Needed: 40 a year of the piece that closes and ties together the ends of a machine bed's three long steel tubes. From the bed's front lower corner, the tubes occupy 0 to 160, 400 to 560 and 930 to 1030 mm across, all from 0 to 160 mm high, with 12 mm walls and ends in one plane. At one end of the bed, two upright motor brackets, 12 mm thick, stand on the outer face at 115 and 445 mm across, from 30 to 160 mm high; each brings up to 1.8 kN vertically, 100 mm out from the face. Floor anchors 90 mm wide join at 50 and 980 mm across.

One flat plate does all three jobs: it closes the tubes, holds their spacing and gives brackets and anchors a face to be welded to. Separate caps would leave the tube ends untied. It is laser-cut from 10 mm S235, 1030 × 160 mm, following the tubes' outline, with 4 mm corner radii.

The thickness comes from the motor brackets, which land over the tubes' hollows. Each brings 1.8 kN × 100 mm = 180 N m. Over two thirds of its 130 mm joint that is a couple of about 2.1 kN. A 60 mm wide strip of plate, held across the 136 mm hollow and loaded 33 mm from its edge, then sees 2.1 kN × 103² × 33 / 136² = 40 N m, or about 40 MPa.

The end without a motor takes the same plate, so there is one blank to cut. No holes are needed.

The part in FreeCAD (millimetres):

```python
"""Bed end."""

import FreeCAD as App
import Part
from FreeCAD import Vector

BED_W = 1030
END_T = 10
TUBE = 160
RADIUS = 4

plate = Part.makeBox(BED_W, TUBE, END_T)
corners = [
    e for e in plate.Edges
    if abs(e.BoundBox.ZLength - END_T) < 0.01
]
plate = plate.makeFillet(RADIUS, corners)

result = plate
Part.show(result)
```
